A single polished post carries a display model over an acrylic floor. This part joins the post to the base, in plain view.

- Post: stainless tube, 60 mm outside with a 2 mm wall, upright. Its lower end stops 2 mm above the floor.
- Base: four M6 nuts sit under the floor, on 120 mm across by 90 mm fore and aft, centred on the post.
- Load: a hand pushes the model forward with 100 N, 522 mm above the floor.
- The underside must lie flat on the floor, and nothing should stand up to catch a cloth.
- Indoors, cleaned often.
- Yearly need: three.

The push makes 100 N x 522 mm = 52 N m. If the plate tips about its front edge, the two rear screws act at 105 mm and take about 250 N each, which is light work for M6.

A stainless 304 plate can be welded to the post and polished with it. It is laser-cut from 6 mm sheet, 150 x 120 mm, so that each screw has 15 mm to the edges. The thickness lets the M6 heads sink flush: the countersink is 3.4 mm deep and leaves 2.6 mm of straight hole below.

The 60.4 mm bore goes right through, so the post stands inside the plate with 0.2 mm all round. Since the tube ends 2 mm above the underside, the weld can be laid from below in that recess. The visible joint stays clean and the underside flat.

The part in build123d (millimetres):

```python
"""Foot plate."""

from build123d import *

PLAY = 0.2  # each side of a printed peg, spigot or key, and of a raw tube in or round another piece
CLEAR = {3: 3.4, 4: 4.5, 5: 5.5, 6: 6.6}  # clearance holes, ISO 273 medium
COUNTERSINK = {d: 2.24 * d for d in (4, 6)}  # for ISO 10642 heads
POST_D = 60
PLATE_L, PLATE_W, PLATE_T, PLATE_R = 150, 120, 6, 4
PLATE_HOLES = (120, 90)
PLATE_BORE = POST_D + 2 * PLAY


def grid(size):
    """The four corners of a hole pattern."""
    return [(i * size[0] / 2, j * size[1] / 2) for i, j in ((-1, -1), (1, -1), (1, 1), (-1, 1))]


def post_plate():
    with BuildSketch() as plate:
        RectangleRounded(PLATE_L, PLATE_W, PLATE_R)
        Circle(PLATE_BORE / 2, mode=Mode.SUBTRACT)
    return plate.sketch


with BuildPart() as plate:
    extrude(post_plate(), amount=PLATE_T)
    with Locations((0, 0, PLATE_T)), Locations(*grid(PLATE_HOLES)):
        CounterSinkHole(CLEAR[6] / 2, COUNTERSINK[6] / 2, counter_sink_angle=90)  # ISO 10642 M6

result = plate.part
```
